This shaft turns with an undriven crane wheel and carries 157 kN at its middle, plus 15.7 kN of side thrust that raises the load on one bearing to 91 kN. From the wheel's middle plane, the hub, bored 85 mm, reaches 38 mm either way, and 22216 bearings, bored 80 mm, lie from 65 to 98 mm on each side, each kept on by a DIN 471 circlip. On one side a spacer ring of 80 mm bore fills the space between hub and bearing; on the other the shaft itself must locate both and give a seal lip a 100 mm track about 50 mm out, with 5 mm of travel. The end covers leave room to 115 mm; 400 a year.

Bending is worst at the hub's edge on the spacer side, where the shaft is 80 thick: 91 kN × 43.5 mm gives 79 N/mm². Tempered 42CrMo4 carries that easily in rotation. It is turned from bar and ground between centres.

A collar 100 across, from 38 to 65 mm, stops the hub and one bearing and is also the seal track. Its outer 6 mm taper to 95, so the lip slides on unhurt.

The wheel seat is 85.1, for a press fit of 0.1. It ends 1 mm inside the hub, so the spacer bears on the hub and not on the step. The journals are 80.04, tight in the bearings, and as they are thinner than the seat the wheel passes over one freely. Shoulder radii of 1.2 clear the bearing's own 2 mm corners. The circlip grooves start 0.25 mm beyond the bearings, which leaves room for tolerances. The length is 212.

The model, in CadQuery:

```python
"""Axle."""

import math
import cadquery as cq

HUB_W = 76
HUB_BORE = 85
HUB_GRIP = 0.1
COLLAR_D, LEAD_L, LEAD_R = 100, 6, 47.5  # the seal lips run on collar and spacer
SEAT_END = HUB_W / 2 - 1  # the wheel seat ends inside the hub
AXLE_L, JOURNAL_GRIP = 212, 0.04  # journals p6, which also grip the spacer
SHOULDER_R = 1.2
CENTRE_D = 8
CHAMFER = 1
BEARING_BORE = 80
BEARING_B = 33
BEARING_AT = 65
BEARING_END = BEARING_AT + BEARING_B
AXLE_GROOVE_D = 76.5
AXLE_GROOVE_W = 2.65
AXLE_CLIP_AT = BEARING_END + 0.25  # room for the tolerances of hub, spacer and groove


def tan(angle):
    return math.tan(math.radians(angle))


seat, journal, collar = (HUB_BORE + HUB_GRIP) / 2, (BEARING_BORE + JOURNAL_GRIP) / 2, COLLAR_D / 2
end, hub, centre = AXLE_L / 2, HUB_W / 2, CENTRE_D / 2

axle = (
    cq.Workplane("XZ")
    .moveTo(0, centre / tan(30) - end)
    .lineTo(centre, -end)
    .lineTo(journal - CHAMFER, -end)
    .lineTo(journal, CHAMFER - end)
    .lineTo(journal, -BEARING_AT - SHOULDER_R)
    .tangentArcPoint((SHOULDER_R, SHOULDER_R))
    .lineTo(LEAD_R, -BEARING_AT)
    .lineTo(collar, LEAD_L - BEARING_AT)
    .lineTo(collar, -hub)
    .lineTo(seat + SHOULDER_R, -hub)
    .tangentArcPoint((-SHOULDER_R, SHOULDER_R))
    .lineTo(seat, SEAT_END - CHAMFER)
    .lineTo(seat - CHAMFER, SEAT_END)
    .lineTo(journal + SHOULDER_R, SEAT_END)
    .tangentArcPoint((-SHOULDER_R, SHOULDER_R))
    .lineTo(journal, end - CHAMFER)
    .lineTo(journal - CHAMFER, end)
    .lineTo(centre, end)
    .lineTo(0, end - centre / tan(30))
    .close()
    .revolve(360, (0, 0, 0), (0, 1, 0))
)

# clip grooves
for z in (-AXLE_CLIP_AT - AXLE_GROOVE_W, AXLE_CLIP_AT):
    groove = (
        cq.Workplane("XY", origin=(0, 0, z))
        .circle(collar)
        .circle(AXLE_GROOVE_D / 2)
        .extrude(AXLE_GROOVE_W)
    )
    axle = axle.cut(groove)

result = axle
```
